A robot dries the floor with two curved rubber blades and sucks the water up between them. This is the upper of two bars that back the blades. Origin: the centre of the suction port; x sideways, y to the rear.

- Rear blade's inner face: through y 22 at the middle, radius 840. Front blade's: through y −22, radius 2,170. Both bow to the rear and meet at x ±335.
- Above lies a 4 mm cover plate; the lower bar begins 20 mm below that plate.
- Four M6 screws pass from the plate into the lower bar at (±125, −6) and (±215, −19).
- Two M8 hand knobs at (±70, −2) hold the unit to the robot; their studs reach 16 mm below the plate.
- The suction way must be at least 20 mm wide, at 16 kPa.
- Dirty water and detergent.
- 400 a year.

The two blade curves fix a crescent: 44 mm deep in the middle and running out to nothing at the tips. I stop the bar at x ±295, where 10.6 mm of depth are left. Beyond that the blades close on each other and need no backing.

A straight extrusion could not follow the curves, and a mould would not pay at 400 a year. So the bar is laser-cut from 20 mm aluminium plate, which fills the height between cover plate and lower bar in one piece. It is powder-coated against the detergent.

The port is drilled to 25 mm. That is above the 20 asked for and leaves 9.5 mm of metal to each blade.

The knobs screw straight into the bar, in M8 threads right through it. Their 16 mm of grip is twice the thread's diameter, which suits aluminium that is unscrewed by hand often. The four M6 screws pass through plain 6.6 mm holes; the outer ones keep at least 9 mm of metal on each side.

The part in CadQuery (millimetres):

```python
"""Carrier: the upper bar. Here y 0 lies 414 mm ahead of the suction port's centre, and z 0 is the floor: the bar fills z 48 to 68."""

import math

import cadquery as cq

BLADE_H = 68
CARRIER_H = 20
CARRIER_HALF = 295
REAR_ARC, FRONT_ARC = (436, 840), (392, 2170)  # y at the middle and radius of the carrier's two faces; the blades meet at their tips
PORT_Y = 414
KNOB_X = 70
CARRIER_PORT = 25
SIDES = (1, -1)
CLEAR = {3: 3.4, 4: 4.5, 5: 5.5, 6: 6.6, 8: 9}


def pair(x, y):
    return [(s * x, y) for s in SIDES]


def end_y(arc):
    """The y of an arc at the carrier's ends."""
    middle, r = arc
    return middle - r + math.sqrt(r**2 - CARRIER_HALF**2)


BAR_SCREWS = pair(125, 408) + pair(215, 395)
BAR_KNOBS = pair(KNOB_X, 412)

# The plan of the squeegee's carrier.
carrier = (
    cq.Workplane("XY", origin=(0, 0, BLADE_H - CARRIER_H))
    .moveTo(-CARRIER_HALF, end_y(FRONT_ARC))
    .threePointArc((0, FRONT_ARC[0]), (CARRIER_HALF, end_y(FRONT_ARC)))
    .lineTo(CARRIER_HALF, end_y(REAR_ARC))
    .threePointArc((0, REAR_ARC[0]), (-CARRIER_HALF, end_y(REAR_ARC)))
    .close()
    .extrude(CARRIER_H)
)

carrier = (
    carrier.faces(">Z")
    .workplane(origin=(0, 0, BLADE_H))
    .tag("top")
    .pushPoints([(0, PORT_Y)])
    .hole(CARRIER_PORT)
    .workplaneFromTagged("top")
    .pushPoints(BAR_SCREWS)
    .hole(CLEAR[6])
    .workplaneFromTagged("top")
    .pushPoints(BAR_KNOBS)
    .hole(8)
)

result = carrier
```
